This end wall of a control cabinet lets the cooling air through and carries the sockets. Seen from outside, x runs right from the cabinet's lower left corner, z up.

- The cabinet is 260 mm wide. Its side panels are 2 mm thick and take M5 screws 15 mm behind the wall's face, at z = 28 and 372.
- The lid's underside is at z = 435 from x = 46 to 214, and falls to about 422 at the sides. Lid and floor are welded to the wall.
- A fan in the opposite wall passes air through a ring of 110 mm outside and 42 inside.
- M20 sockets with a flat 9 mm from their axis at (145, 335), (142, 60), (182, 60), (142, 105), (182, 105) and (222, 105); a round M20 gas union at (222, 60).
- 150 a year.

The fan's ring has π/4 × (110² − 42²) = 81 cm². The wall should not choke it, so it gets eight slots of 170 × 7 mm, together 94 cm². They lie between the lower sockets and the upper one, and 7 mm keeps fingers out.

The wall is one piece of 2 mm DC01, laser-cut and bent. Two flanges, 26 mm deep, stiffen it and give the side panels something to screw to. Each has two 6.4 mm holes for M5 clinch nuts, because the sheet is too thin to tap.

Above the flanges a gable follows the lid's underside up to 435 mm, so the lid closes on it. The gable is cut back beside the bends.

Six socket holes are 20.5 mm with a flat, which stops a socket from turning when its nut or plug is tightened. The gas union's hole is plain.

CAD program (build123d, mm):

```python
"""Cabinet back."""

import math
from build123d import *

CLINCH_HOLE = 6.4
X, Y, Z = Vector(1, 0, 0), Vector(0, 1, 0), Vector(0, 0, 1)


def sin(degrees):
    return math.sin(math.radians(degrees))


def tan(degrees):
    return math.tan(math.radians(degrees))


def outline(points, plane=Plane.XY):
    """A face through (u, v) corners. A third number rounds its corner, or chamfers it if it is negative."""
    corners, spans = [Vector(p[0], p[1]) for p in points], []
    for k, (point, corner) in enumerate(zip(points, corners)):
        size = point[2] if len(point) > 2 else 0
        back, on = ((corners[(k + s) % len(corners)] - corner).normalized() for s in (-1, 1))
        half = back.get_angle(on) / 2
        run = size / tan(half) if size > 0 else -size
        crown = corner + (back + on).normalized() * (size / sin(half) - size) if size > 0 else None
        spans.append((corner + back * run, crown, corner + on * run))
    edges = []
    for (start, crown, end), following in zip(spans, spans[1:] + spans[:1]):
        if (end - start).length > 1e-6:
            edges.append(Edge.make_line(start, end) if crown is None else Edge.make_three_point_arc(start, crown, end))
        if (following[0] - end).length > 1e-6:
            edges.append(Edge.make_line(end, following[0]))
    face = Face(Wire(edges))
    return plane * (face if face.normal_at().Z > 0 else -face)


def beside(path, distance, radius=None):
    """The path moved to its left; with a radius, that of the path's own bends, the corners are rounded to suit."""
    points = [Vector(*p) for p in path]
    ways = [(b - a).normalized() for a, b in zip(points, points[1:])]
    moved = []
    for point, before, after in zip(points, ways[:1] + ways, ways + ways[-1:]):
        at = point + Z.cross(before + after) * (distance / (1 + before.dot(after)))
        turn = before.cross(after).Z
        moved.append((at.X, at.Y, radius - math.copysign(1, turn) * distance if radius and abs(turn) > 1e-9 else 0))
    return moved


def folded(path, thickness, plane, radius=None):
    """The section of a bent sheet whose metal lies to the left of the path; radius is the inner one of its bends."""
    middle = [p[:2] for p in beside(path, thickness / 2)]
    neutral = (radius or thickness) + thickness / 2
    return outline(beside(middle, -thickness / 2, neutral) + beside(middle, thickness / 2, neutral)[::-1], plane)


def across_y(y):
    """The plane at that y, drawn in x and z; it faces -y."""
    return Plane.XZ.offset(-y)


def facing(way, points):
    return [Location(Plane(tuple(point), z_dir=way)) for point in points]


def pierce(places, d, thickness):
    """Holes that come with the outline: cut in the flat, printed, or in a bought part."""
    perforate(places, Face(Wire.make_circle(d / 2)), thickness)


def perforate(places, opening, thickness):
    tool = Pos(0, 0, -thickness - 0.2) * Solid.extrude(opening, Z * (thickness + 0.4))
    add([place * tool for place in places], mode=Mode.SUBTRACT)


SHEET = 2  # cabinets, panels and cases
BULKHEAD = 20
BULKHEAD_HOLE, BULKHEAD_FLAT = 20.5, 9  # a socket has a flat so far from its axis


def keyed_round(d):
    """The section of a socket's thread with its flat, or the hole for it."""
    with BuildSketch(mode=Mode.PRIVATE) as section:
        Circle(d / 2)
        split(bisect_by=across_y(BULKHEAD_FLAT + (d - BULKHEAD) / 2))
    return section.face()


def socket_holes(places, thickness=SHEET):
    perforate(places, keyed_round(BULKHEAD_HOLE), thickness)


CABINET = (260, 470, 420)
CABINET_FLANGE = 26
SIDE_HIGH, EAVES, RIDGE, ROOF_SLOPE = 386, 424, 437, 46
BACK_SOCKETS = {"pendant": (145, 335), "mains": (142, 60), "link": (182, 60), "gas": (222, 60), "pedestal": (142, 105), "stop": (182, 105), "feeder": (222, 105)}


def on_end_wall(points):
    return [Location(across_y(0)) * Pos(*point) for point in points]


def side_screws(side, ends=(0, 1)):
    x = CABINET[0] - SHEET if side > 0 else SHEET
    return facing(X * side, [(x, (15, CABINET[1] - 15)[end], z) for end in ends for z in (28, SIDE_HIGH - 14)])


def flange_screws():
    return side_screws(-1, [0]) + side_screws(1, [0])


def roof():
    x, low = CABINET[0], SIDE_HIGH + 1
    return [(x, low), (x, EAVES), (x - ROOF_SLOPE, RIDGE), (ROOF_SLOPE, RIDGE), (0, EAVES), (0, low)]


def end_wall():
    """Its gable follows the lid's underside."""
    x0, x1 = SHEET, CABINET[0] - SHEET
    extrude(folded([(x0, CABINET_FLANGE), (x0, 0), (x1, 0), (x1, CABINET_FLANGE)], SHEET, Plane.XY), CABINET[2])
    left, right = x0 + 3 * SHEET, x1 - 3 * SHEET
    between_bends = outline([(left, CABINET[2]), (right, CABINET[2]), (right, RIDGE), (left, RIDGE)], across_y(SHEET))
    extrude(outline(beside(roof(), SHEET, 2 * SHEET), across_y(SHEET)) & between_bends, SHEET, dir=-Y)
    pierce(flange_screws(), CLINCH_HOLE, SHEET)


with BuildPart() as wall:
    end_wall()
    with BuildSketch(across_y(0)):
        with Locations((CABINET[0] / 2, 220)), GridLocations(0, 16, 1, 8):
            SlotOverall(170, 7)
    extrude(amount=-SHEET, mode=Mode.SUBTRACT)
    socket_holes(on_end_wall([at for key, at in BACK_SOCKETS.items() if key != "gas"]))
    pierce(on_end_wall([BACK_SOCKETS["gas"]]), BULKHEAD_HOLE, SHEET)

result = wall.part
```
